- Cross member that hangs a swivelling drive unit in a cart's body. It must come out downward with the unit.
- Origin: the swivel axis, at the member's top face, 215 mm above the ground.
- Walls at x = ±188. Seats on them reach in to ±156, with undersides at the top face and M8 threads at x = ±170, y = ±35.
- Swivel housing from below: 55 mm spigot, flange 82, four M6 screws on a 69 mm circle.
- Spring cap on top: four M6 screws at x = ±76, y = −10 and 24. It pulls upward with up to 330 N.
- Jack screw, M12 × 1.5, at y = 48, lifting up to 480 N.
- Cable grips for 40 mm holes at x = ±128.
- A bulkhead stands at y = 71.
- Drive pull: 260 N fore and aft at ground level.

The pull at ground level twists this member with 260 × 0.215 = 56 N m, and the spring bends it upward. A plate 6 mm thick with both long edges folded down 36 mm handles the bending: 330 N in the middle of a 340 mm span gives 28 N m, about 8 MPa beside the central hole. Each end passes half the twist to its seat as 28/0.07 = 400 N per bolt.

I choose 6 mm S235 because the threads are cut in the plate itself. It gives M6 six turns and the jack's M12 × 1.5 four, with no loose nuts above the unit.

It is laser-cut, folded, tapped and zinc plated. The jack's hole ends only 2 mm from the start of the bend, and folding would pull it oval, so it isn't laser-cut but drilled after folding, then tapped. The length of 368 mm leaves 4 mm to each wall, and the width of 136 mm leaves 3 mm to the bulkhead. The seats are welded and may shift a little, so the bolt holes are 10 mm for M8.

CAD program (FreeCAD, mm):

```python
"""Channel. The origin lies on its top, on the swivel axis."""

import math
import FreeCAD as App
import Part
from FreeCAD import Vector

PLATE = 6
HOUSING_D = 55
HOUSING_BOLTS = 69
CHANNEL_L = 368
CHANNEL_W = 136
CHANNEL_H = 36
CHANNEL_BOLTS = (340, 70)
CAP_Y = (-22, 36)
CAP_SCREWS = (152, 34)
JACK_Y = 48
JACK_THREAD = 12
WIDE = {5: 6.6, 8: 10}  # clearance holes over threads that lie in different pieces of the welded body
ORIGIN = [(0, 0)]


def grid(pitch, about=(0, 0)):
    """The corners of a rectangle, or the ends of a line."""
    return sorted({(about[0] + i * pitch[0] / 2, about[1] + j * pitch[1] / 2) for i in (-1, 1) for j in (-1, 1)})


def bolt_circle(d):
    return grid((d / math.sqrt(2),) * 2)


def drill(shape, spots, d):
    """Round holes right through the plate."""
    return shape.cut([Part.makeCylinder(d / 2, 3 * PLATE, Vector(x, y, -2 * PLATE)) for x, y in spots])


def block(width, top, r):
    """A block as long as the channel, with its long upper edges rounded."""
    box = Part.makeBox(CHANNEL_L, width, CHANNEL_H + top, Vector(-CHANNEL_L / 2, -width / 2, -CHANNEL_H))
    edges = [e for e in box.Edges
             if abs(e.CenterOfMass.z - top) < 0.01 and abs(abs(e.CenterOfMass.y) - width / 2) < 0.01]
    return box.makeFillet(r, edges)


CAP_HOLES = grid(CAP_SCREWS, (0, sum(CAP_Y) / 2))
CABLE_WAY_X = 128
CABLE_WAY_D = 40

channel = block(CHANNEL_W, 0, 2 * PLATE).cut(block(CHANNEL_W - 2 * PLATE, -PLATE, PLATE))
channel = drill(channel, ORIGIN, HOUSING_D + 0.2)
channel = drill(channel, bolt_circle(HOUSING_BOLTS) + CAP_HOLES, 6)
channel = drill(channel, [(0, JACK_Y)], JACK_THREAD)
channel = drill(channel, grid(CHANNEL_BOLTS), WIDE[8])
channel = drill(channel, grid((2 * CABLE_WAY_X, 0)), CABLE_WAY_D)

result = channel
Part.show(result)
```
